- The piece that a stacker's lift cylinder pushes on. It passes the rod's force to two upright lugs, which carry the chain sheave and the inner mast.
- Datum: the centre of the rod's end face, which points up.
- Rod: 40 mm diameter, with an M12 thread 26 mm deep in its end. It must stay attached when the mast comes down.
- Lugs: they stand on this piece at x = 22.5 to 34.5 on each side, y = ±35.
- The sheave turns between the lugs; its lowest point is 38 above the datum.
- The chain's two runs pass at y = ±53 and beyond.
- Load: 31.4 kN upward at relief pressure, about 25 kN at each full lift.
- Quantity: 60 a year.

The force enters over a 40 mm circle and leaves through lugs just outside it, so the piece is a short, thick beam. A plain block of S355 plate is enough, laser-cut and welded to the lugs.

Height is the tight direction. With 20 mm of plate and the 12 mm head of an M12 cap screw, 6 mm remains under the sheave. Half the force acts about 20 mm from the lug's middle. At the bolt hole that gives 15,700 x 20 / 3,770 = 83 MPa, a fair level for a load that repeats at every lift.

In plan it measures 81 x 70 mm. The 81 mm leaves a 6 mm step outside each lug for a fillet weld. The 70 mm matches the lugs and stays 18 mm clear of the chain.

The central hole is 13.5 mm. An M12 x 40 screw then enters the rod by 20 mm. It only holds the parts together, since the lift itself presses plate on rod.

CAD program (OpenSCAD, mm):

```openscad
// Yoke base.

$fn = 96;

YOKE_T = 20;
YOKE_W = 70;
YOKE_LUG_T = 12;
SHEAVE_W = 44;
CLEAR_12 = 13.5;
YOKE_LUG_X = SHEAVE_W / 2 + 0.5;

eps = 0.01;

module rectangle_rounded(w, h, r) {
    offset(r = r)
        square([w - 2 * r, h - 2 * r], center = true);
}

// Round holes through the plate.
module pierce(points, d) {
    for (p = points)
        translate([p[0], p[1], -eps])
            cylinder(d = d, h = YOKE_T + 2 * eps);
}

module yoke_base() {
    difference() {
        linear_extrude(height = YOKE_T)
            rectangle_rounded(2 * (YOKE_LUG_X + YOKE_LUG_T + 6), YOKE_W, 3);
        pierce([[0, 0]], CLEAR_12);
    }
}

yoke_base();
```
